We need a seal between an electronics box and its flat lid. The box sits low on an outdoor wheelchair and must keep out dust and splashes to IP54.

All positions are from the middle of the box. The rim is flat, about 155 x 83 mm outside with 5 mm corners, and 149 x 77 mm inside with 2 mm corners. Six screw posts, about 7 mm across at the top, stand at 80 mm along and 32 mm across (four), and at 44 mm across on the middle line (two). The screws are 2.9 mm and pass through the seal's plane. The lid is 3 mm aluminium sheet.

The seal must survive the lid being opened for service, and the screws can't press hard, since they hold in plastic. 300 a year.

Rim and lid are both flat, so a flat ring cut from closed-cell sponge rubber sheet seals them without a groove in the moulding. EPDM stands weather and water.

The ring follows the rim: 156 x 84 mm outside and 149 x 77 mm inside, a band 3.5 mm wide. It is 1.5 mm thick and meant to be pressed by 0.3 mm, a fifth of its thickness, which takes up small unevenness in rim and lid. On some 1600 mm2 of rim and posts, the sponge asks about 0.05 MPa for that: 80 N, or 13 N a screw. Solid EPDM, even a soft one of 45 Shore A, would ask about 1.2 MPa: 1.9 kN, or 320 N a screw, too much for threads in plastic to hold for years. Nothing stops the lid at 0.3 mm, so each screw (pitch 1.1 mm) is turned only a quarter turn after its head has brought the lid onto the sponge.

Six round ears of 4.5 mm radius cover the screw posts, with 3.3 mm holes for the 2.9 mm screws. The ears keep the lid level on its posts, and the screws hold the soft ring in place during assembly.

The part in CadQuery (millimetres):

```python
"""Driver gasket."""

import cadquery as cq

DRIVER_BOX = (156, 84, 32)
DRIVER_WALL = 3.5
LID_GASKET_T = 1.5
LID_SCREWS = [(a * x, b * y) for a, x, y in ((1, 80, 32), (-1, 80, 32), (0, 0, 44)) for b in (1, -1)]

long, wide, _ = DRIVER_BOX
a, b = long / 2 - DRIVER_WALL, wide / 2 - DRIVER_WALL

discs = cq.Workplane("XY").pushPoints(LID_SCREWS).circle(4.5).extrude(LID_GASKET_T)
holes = cq.Workplane("XY").pushPoints(LID_SCREWS).circle(3.3 / 2).extrude(LID_GASKET_T)
window = cq.Workplane("XY").rect(2 * a, 2 * b).extrude(LID_GASKET_T).edges("|Z").fillet(2)

result = (
    cq.Workplane("XY")
    .rect(long, wide)
    .extrude(LID_GASKET_T)
    .edges("|Z")
    .fillet(5)
    .union(discs)
    .cut(window)
    .cut(holes)
)
```
